Between a robot's tray-shaped hem and the plastic body above it, a flat cover has to close the hem's open top. One per robot, 20 a year.

Datum: the robot's axis, front at −Y. The hem's rim has four round corners, of radius 69 about (±128, −140) and 65 about (±128, 110). Between them, front and rear edges run at Y = −152 and 144, with 36 mm blends. Four 12 mm spacers at (±128, −120) and (±128, 115) carry the cover 0.3 mm above the rim, and M5 screws pass through them.

A mast with its brackets (X ±102, Y −72 to 28), a fan (X ±30, Y 44 to 104) and a cable gland (22 mm across, at −132, −22) rise through the cover, which is lowered over them. A flat plate that centres the body lies on top, under the same screws. The body ends 0.5 mm above the cover and puts no weight on it. It shows outside, gets dripped on, and should match the painted ABS around it.

The cover carries nothing but its own clamping, so a flat sheet does. I take 3 mm ABS, laser-cut, and paint it like its neighbours.

The outline repeats the hem's rim, 394 mm wide and 384 mm deep, so that the edges line up and drips run off outside.

The opening must pass mast, fan and gland. It is 300 × 204 mm, centred at Y = 6. That leaves 4 mm behind the fan and 7 mm beside the gland. Its corners have a radius of 60 mm. With square corners only 7 mm would remain between the rear screws' centres and the edge; the round ones leave 17 mm, so the screws have sound material all round them.

Four 5.5 mm holes take the M5 screws. The sheet rests on the spacers, not on the rim, so a rim trimmed slightly high only lifts the free edge a little.

CAD program (CadQuery, mm):

```python
"""Sill."""

import math
import cadquery as cq

CLEAR = {2: 2.4, 3: 3.4, 4: 4.5, 5: 5.5, 6: 6.6}
SILL_T = 3
HEM_LOBES, HEM_NOTCHES, HEM_BLEND = (69, 65), (-152, 144), 36
HEM_OPENING, HEM_OPENING_Y, HEM_SCREW_X, HEM_SCREW_YS = (300, 204, 60), 6, 128, (-120, 115)
FOOT_X = 128
FOOT_YS = (-140, 110)


def both(*points):
    return [(i * x, y) for x, y in points for i in (-1, 1)]


HEM_SCREWS = both(*[(HEM_SCREW_X, y) for y in HEM_SCREW_YS])


def rounded(w, h, r, t):
    return cq.Workplane("XY").rect(w, h).extrude(t).edges("|Z").fillet(r)


def hem_plate(t, lobes=HEM_LOBES, notches=HEM_NOTCHES, blend=HEM_BLEND):
    (front, back), (front_r, back_r) = FOOT_YS, lobes
    lean = math.asin((front_r - back_r) / (back - front))
    flank = [(FOOT_X + r * math.cos(lean), y + r * math.sin(lean)) for y, r in zip(FOOT_YS, lobes)]
    # where the straight notch edges run into the lobes
    front_x, back_x = [
        FOOT_X - math.sqrt(r**2 - (notch - y) ** 2) for y, r, notch in zip(FOOT_YS, lobes, notches)
    ]
    (x0, y0), (x1, y1) = flank
    return (
        cq.Workplane("XY")
        .moveTo(-front_x, notches[0])
        .lineTo(front_x, notches[0])
        .threePointArc((FOOT_X, front - front_r), (x0, y0))
        .lineTo(x1, y1)
        .threePointArc((FOOT_X, back + back_r), (back_x, notches[1]))
        .lineTo(-back_x, notches[1])
        .threePointArc((-FOOT_X, back + back_r), (-x1, y1))
        .lineTo(-x0, y0)
        .threePointArc((-FOOT_X, front - front_r), (-front_x, notches[0]))
        .close()
        .extrude(t)
        .edges("|Z")
        .filter(lambda e: round(e.Center().y) in notches)
        .fillet(blend)
    )


t = SILL_T

result = (
    hem_plate(t)
    .cut(rounded(*HEM_OPENING, t).translate((0, HEM_OPENING_Y, 0)))
    .faces(">Z")
    .workplane(origin=(0, 0, 0))
    .pushPoints(HEM_SCREWS)
    .hole(CLEAR[5])
)
```
